- A robot's two aluminium uprights pass through its deck. This part ties them to the deck so that the column can't rock fore and aft.
- Datum: deck top, middle of the column. The uprights' flat front faces share one plane; each is 20 mm wide, centred 50 mm to either side, with a slot for M5 nuts along its middle.
- The deck has two M5 threads, 30 mm to either side and 20 mm ahead of that plane.
- Circuit boards begin 68 mm to either side of the middle.
- Two cables climb in front of the column, 11 mm to either side of the middle. They need tying about 48 mm above the deck.
- Load: 40 N fore or aft, 1,152 mm above the deck. Treat the uprights' lower ends, 73 mm below the deck, as hinges.
- Indoors; 1,000 a year.

Taking the lower ends as hinges makes this angle carry the whole push. With its lower screws 20 mm above the deck, the force there is 40 × 1,225 / 93 = 527 N.

I use 3 mm S235 steel, laser cut, bent once and zinc plated. The bend sees 527 N × 20 mm = 10.5 N m. Across the full 124 mm width the modulus is 186 mm³, so the stress is 57 MPa, a quarter of the yield strength.

The upstand rises 74 mm above the deck and takes two M5 screws in each upright, 42 mm apart, which also hold the upright square. The width covers both uprights and stays 6 mm clear of the boards.

Three windows, 14 × 38 mm, leave two 8 mm strips exactly where the cables climb, so a tie goes round each. They start above the lower screws and leave the loaded section whole.

The model, in FreeCAD:

```python
"""Column foot. The origin is on the deck's top, 20 mm behind the middle of the column and 40 mm behind the uprights' front faces; -y is ahead. Heights in the constants are from the floor, where the deck's top is at 148."""

import math
import FreeCAD as App
import Part
from FreeCAD import Vector

HEM = 145
DECK_T = 3
DECK_TOP = HEM + DECK_T
FOOT_BOLTS, FOOT_BOLTS_Z = (30, -60), (168, 210)
UPRIGHT_X = 50
UPRIGHT_Y = -20
COLUMN_X = UPRIGHT_X + 10
SIDES = (1, -1)  # the robot's left (+x) and right


def both(points):
    """Each point and its mirror image."""
    return [(s * x, *rest) for x, *rest in points for s in SIDES]


def window(w, h, x, y, z, t, r=3):
    """A cutter with rounded corners through an upright sheet whose front face is at y."""
    box = Part.makeBox(w, t + 2, h, Vector(x - w / 2, y - 1, z - h / 2))
    corners = [e for e in box.Edges if abs(e.BoundBox.YLength - (t + 2)) < 0.01]
    return box.makeFillet(r, corners)


def column_foot():
    t = DECK_T
    root, w = UPRIGHT_Y - 20 - 2 * t, 2 * COLUMN_X + 4
    front, back, top = root - 26, root + 2 * t, 2 * t + 68

    def at(y, z):
        return Vector(-w / 2, y, z)

    def bend(r):
        """A quarter turn from the foot to the upstand; the inner radius is one thickness."""
        c = r * math.sqrt(0.5)
        return Part.Arc(at(root, 2 * t - r), at(root + c, 2 * t - c), at(root + r, 2 * t)).toShape()

    profile = Part.Wire([
        Part.makeLine(at(front, 0), at(root, 0)),
        bend(2 * t),
        Part.makeLine(at(back, 2 * t), at(back, top)),
        Part.makeLine(at(back, top), at(back - t, top)),
        Part.makeLine(at(back - t, top), at(back - t, 2 * t)),
        bend(t),
        Part.makeLine(at(root, t), at(front, t)),
        Part.makeLine(at(front, t), at(front, 0)),
    ])
    foot = Part.Face(profile).extrude(Vector(w, 0, 0))

    # round the free corners of the foot and of the upstand
    foot = foot.makeFillet(4, [e for e in foot.Edges if e.Length < t + 0.01 and abs(e.CenterOfMass.y - front) < 0.01])
    foot = foot.makeFillet(3, [e for e in foot.Edges if e.Length < t + 0.01 and abs(e.CenterOfMass.z - top) < 0.01])

    cuts = [Part.makeCylinder(5.5 / 2, t + 2, Vector(x, y, -1)) for x, y in both([FOOT_BOLTS])]
    cuts += [Part.makeCylinder(5.5 / 2, t + 2, Vector(x, back - t - 1, z), Vector(0, 1, 0))
             for x, z in both([(UPRIGHT_X, z - DECK_TOP) for z in FOOT_BOLTS_Z])]
    cuts += [window(14, 38, x, back - t, 2 * t + 36, t, 4) for x in (-22, 0, 22)]
    return foot.cut(cuts)


result = column_foot()
Part.show(result)
```
